- Job: guide the edge of a sliding tube at the mouth of a hollow aluminium thigh bar, one shoe on each side, in a hip exoskeleton.
- Datum: the bar's centreline and its mouth.
- The hollow's side walls stand 17.25 mm from the centreline. Their flat is 6.8 mm high and the wall is 1.25 mm thick.
- Each wall has a 4.1 mm hole through it, 7.5 mm above the mouth.
- The tube's edges are 16.25 mm from the centreline and 7 mm high, in phenolic laminate. Leave about 0.2 mm of play a side.
- Load: up to 292 N, pressing the tube's edge on one shoe.
- The tube is moved by hand when the length is set, without lubricant, in dust and sweat.
- The shoe goes in before the tube, and must be replaceable.
- Needed: 2,000 a year.

Between wall and tube there is 1 mm. A 0.8 mm pad leaves the 0.2 mm of play asked for. Acetal slides dry on laminate and takes up little water, so that play stays. At 2,000 a year a small mould pays for so simple a shape. It parts at the shoe's back and is gated at one end.

The pad is 14 mm long and 6.6 mm high, which suits the hollow's 6.8 mm flat and ends 0.5 mm inside the mouth. The ends of its sliding face have 0.4 mm chamfers that lead the tube in. The flat between them carries 292 / (13.2 × 6.6) = 3.4 MPa, a light load for acetal.

A 4 mm peg, 1.1 mm long, drops into the wall's hole and stays just below the outside. No glue is needed: once the tube is in, the shoe can move at most 0.4 mm inward, too little to free the peg. With the tube out, it lifts off.

The part in CadQuery (millimetres):

```python
"""Slide shoe.

The origin is the middle of its back, 17.25 mm from the bar's centreline and 7.5 mm above the mouth.
X runs along the bar, and Z points outward through the wall, as the peg does.
"""

import cadquery as cq

LEAD_IN = 0.4
SHOE = 0.8
SHOE_SIZE = (14, 6.6)
SHOE_PEG_D = 4
SHOE_PEG = 1.1

peg = cq.Workplane("XY").circle(SHOE_PEG_D / 2).extrude(SHOE_PEG)

shoe = (
    cq.Workplane("XY")
    .rect(*SHOE_SIZE)
    .extrude(-SHOE)
    .faces("<Z")
    .edges("|Y")
    .chamfer(LEAD_IN)
    .union(peg)
    .faces(">Z")
    .edges()
    .chamfer(0.2)
)

result = shoe
```
